A gilt clock case stands on a plain burnished band, and this part is the front half of it; 24 are needed a year. Measure from the middle of the case's plan, at the level of the feet's tops: the case's underside is 35 mm up and 326 × 132 mm outside, with four corner blocks, 321.6 × 127.6 mm over all and rounded to 3 mm, that reach 3 mm down inside the band. The rear half meets this one at mid-depth on both ends. A front ornament takes M3 screws from inside at 50 mm left and right, 10 mm up, and on the centre line, 28 mm up; an ornament on each end takes one 7 mm forward of mid-depth, 9 mm up, and bridges the seam. Each front foot supports at least the last 25 mm of the front, and a tie rod presses each corner down with up to 300 N. It stands indoors, in full view.

The band has to look like one clean moulding, carry the corner loads and fit round the case's corner blocks. I cut a strip of 2 mm brass C260 and give it two square bends, which needs no tooling of its own.

The outside matches the case at 326 mm, and the 2 mm wall leaves 0.2 mm a side round the blocks. The inside bend radius is also 2 mm, tighter than the blocks' 3 mm corners, so they clear. At a corner, 300 N on 25 × 2 mm is 6 MPa.

The two legs stop 0.1 mm short of mid-depth. The play of the end screws lets each half slide 0.2 mm, enough to close that, so a 0.2 mm feeler goes between the legs while these screws are tightened. The end ornaments bridge the 0.2 mm gap, which stays as a fine line above them. All five holes are 3.4 mm, which gives the M3 screws play to centre the ornaments. They are cut in the flat with the outline.

CAD program (build123d, mm):

```python
"""Step front. The feet's tops are at z = 157, and the front faces -y."""

from build123d import *

STEP_X, STEP_Y, STEP_Z, STEP_TOP, STEP_T, STEP_GAP = 163, 66, 157, 192, 2, 0.1
APRON_SCREWS = [(-50, 167), (50, 167), (0, 185)]
SIDE_SCREW_Y, SIDE_SCREW_Z = 7, 166
M3_CLEAR = 3.4


def peg(at, along, d, length):
    """A round from a point along a direction: a hole, a pin or a boss."""
    return Solid.make_cylinder(d / 2, length, Plane(origin=at, z_dir=along))


def slab(x0, x1, y0, y1, z0, z1):
    return Solid.make_box(x1 - x0, y1 - y0, z1 - z0, Plane(origin=(x0, y0, z0)))


holes = APRON_SCREWS

with BuildPart() as half:
    with BuildSketch(Plane.XY.offset(STEP_Z)):
        RectangleRounded(2 * STEP_X, 2 * STEP_Y, 2 * STEP_T)
        RectangleRounded(2 * (STEP_X - STEP_T), 2 * (STEP_Y - STEP_T), STEP_T, mode=Mode.SUBTRACT)
    extrude(amount=STEP_TOP - STEP_Z)
    add(slab(-200, 200, -STEP_GAP, 100, STEP_Z, STEP_TOP), mode=Mode.SUBTRACT)
    add(peg((-200, -SIDE_SCREW_Y, SIDE_SCREW_Z), (1, 0, 0), M3_CLEAR, 400), mode=Mode.SUBTRACT)
    for x, z in holes:
        add(peg((x, 0, z), (0, -1, 0), M3_CLEAR, 100), mode=Mode.SUBTRACT)

result = half.part
```
